The door arm of our load port rocks through 9.6° on a cross shaft, in the same air as the wafers. On each side of the arm a magnetic-fluid seal keeps the bearing's grease out of that air. I need the ring on which the seal runs.

It sits on the shaft, 12.01 mm in diameter, and turns with it. Measured from the arm's side face, the seal lies from 1 to 5.5 mm, and the bearing's inner ring, 17.1 mm outside, begins at 6 mm. The bearing is pressed on until this ring stops it. The seal has a 15 mm bore. Its fluid bridges a gap of 0.1 mm all round, held by a magnetic field that must close through the ring. The seal is pushed on from the bearing's side, together with its housing.

Alcohol is used for wiping. Two go into each port, so 800 a year.

The seal decides the material. Its field has to pass through this ring, so the ring must be magnetic, and in the wafers' air it must not rust. Stainless steel 420 is both; the usual 303 is practically non-magnetic. Only fluid touches the running face, so wear does not call for hardening, but rust does: soft 420 has part of its chromium bound in carbides and resists rust less well. The ring is therefore rough-turned, hardened and tempered at about 200 °C.

The outside is 14.8 mm, which leaves the fluid its 0.1 mm in the 15 mm bore. The bore is 12.03 mm, a slip fit on the shaft with 0.02 mm of play. Bore and running face are finish-turned after hardening, in one chucking, so that the gap stays even all round.

The length of 6 mm fills the space between arm and bearing and so sets the bearing's place. The wall is 1.4 mm thick, and 0.9 mm of it lies inside the chamfer. The rounded corner of the bearing's bore takes at least 0.3 mm of that; the rest, 0.6 mm at most, bears on the inner ring alone. The outer edge at the bearing's end has a 0.5 mm chamfer, which guides the seal on. The ring is faced to length in a second chucking and passivated.

The model, in OpenSCAD:

```openscad
// Pivot spacer. Of magnetic stainless steel: it closes the field that holds the seal's fluid.

$fn = 96;

EASY = 0.03;  // the bore slips on the shaft's bearing seat and is turned so much over the bearing's 12 mm
LEAD_IN = 0.5;  // chamfer on the outer edge, which guides the seal on
ARM_HALF = 40;
BEARING_Y = 46;
PIVOT_SEAL = [15, 28.02, 4.5];  // bore, outside, width; it runs on the spacer
PIVOT_BEARING = [12, 17.1, 28, 8];  // 6001

eps = 0.01;

// A round boss from z0 to z1.
module rod(d, z0, z1) {
    translate([0, 0, z0])
        cylinder(d = d, h = z1 - z0);
}

module spacer() {
    d = PIVOT_SEAL[0] - 0.2;
    length = BEARING_Y - ARM_HALF;

    difference() {
        union() {
            rod(d, 0, length - LEAD_IN);
            // for the seal
            translate([0, 0, length - LEAD_IN])
                cylinder(d1 = d, d2 = d - 2 * LEAD_IN, h = LEAD_IN);
        }
        rod(PIVOT_BEARING[0] + EASY, -eps, length + eps);
    }
}

spacer();
```
